A centrifugal switch on a motor shaft needs a rotating carrier for its two weights. Heights are from the carrier's underside.

- The shaft is knurled to 21.1 mm. The carrier is pressed on and may be shifted 2 mm to set the switch.
- Each steel weight is 4 mm thick and swings 30.5° on a 3 mm pin, 23 mm from the axis and 29.5 mm up. The pins lie crosswise, and one end is knurled to 3.05 mm.
- At rest each weight leans inward on the carrier 14 mm from the axis, 8 to 10 mm up.
- A coil spring, 25 mm outside with 1.6 mm wire, stands 10 mm up and pushes with 46 N.
- A 25 mm sleeve slides down the shaft; its flange must stop 36 mm up. Its two 4 mm wide tongues, under the weights, must turn with the carrier.
- At 3,450 rpm each weight pulls outward with 30 N, in hot air. Yearly need: 3,000.

Hub, spring seat, pivots and stop have to keep their places relative to each other, so they are one injection moulding. Glass-filled PA6 is stiff enough when warm and grips the knurl.

A hub of 21 mm bore and 28 mm outside rises 10 mm. Its top seats the spring, and its side is where the resting weights lean. From a 2.5 mm disc, two forks rise on opposite sides. Each has two 3 mm cheeks, 4.6 mm apart at the root for the 4 mm weight and the sleeve's tongue.

The forks end 36 mm up, and their tops stop the sleeve, which saves a separate stop. They stand outside a 27 mm circle, so the 25 mm sleeve passes between them. Low webs tie them to the hub.

All of this draws straight out of the mould, with 0.6° of draft on the forks. The 2.95 mm pivot holes run crosswise and are made afterwards, a press fit for the pins' knurled ends.

CAD program (OpenSCAD, mm):

```openscad
// Governor base.

$fn = 180;

PIN_D = 3;
GOVERNOR_D = 56;
BASE_BORE = 21;
BASE_HUB = 28;
BASE_H = 10;
PLASTIC = 2.5;
FORK_GAP = 4.6;
FORK_H = 36;
PIVOT_X = 23;
PIVOT_Z = 29.5;
SLEEVE_D = 25;

TAPER = 0.6;
FILLET = 1;
eps = 0.01;

// A drafted block, size [x, y] at z = 0, that reaches eps below it.
module tapered(size, h) {
    foot = [for (s = size) s + 2 * eps * tan(TAPER)];
    top = [for (s = size) s - 2 * h * tan(TAPER)];
    translate([0, 0, -eps])
        linear_extrude(height = h + eps, scale = [top[0] / foot[0], top[1] / foot[1]])
            square(foot, center = true);
}

module governor_base_moulding() {
    inner = SLEEVE_D / 2 + 1;
    outer = GOVERNOR_D / 2;

    rotate_extrude()
        offset(r = -FILLET) offset(delta = FILLET)
            polygon([
                [BASE_BORE / 2, 0],
                [GOVERNOR_D / 2 + 1, 0],
                [GOVERNOR_D / 2 + 0.9, PLASTIC],
                [BASE_HUB / 2 + 0.1, PLASTIC],
                [BASE_HUB / 2, BASE_H],
                [BASE_BORE / 2, BASE_H]
            ]);

    for (x = [-1, 1], y = [-1, 1]) {
        translate([x * (inner + outer) / 2, y * (FORK_GAP + 3) / 2, PLASTIC])
            tapered([outer - inner, 3], FORK_H - PLASTIC);
        // webs tie the forks to the hub
        translate([x * inner, y * (FORK_GAP + 3) / 2, PLASTIC])
            tapered([4, 2.6], BASE_H - PLASTIC - 0.5);
    }
}

difference() {
    governor_base_moulding();
    for (side = [-1, 1])
        translate([side * PIVOT_X, 0, PIVOT_Z])
            rotate([90, 0, 0])
                cylinder(r = PIN_D / 2 - 0.025, h = GOVERNOR_D, center = true);
}
```
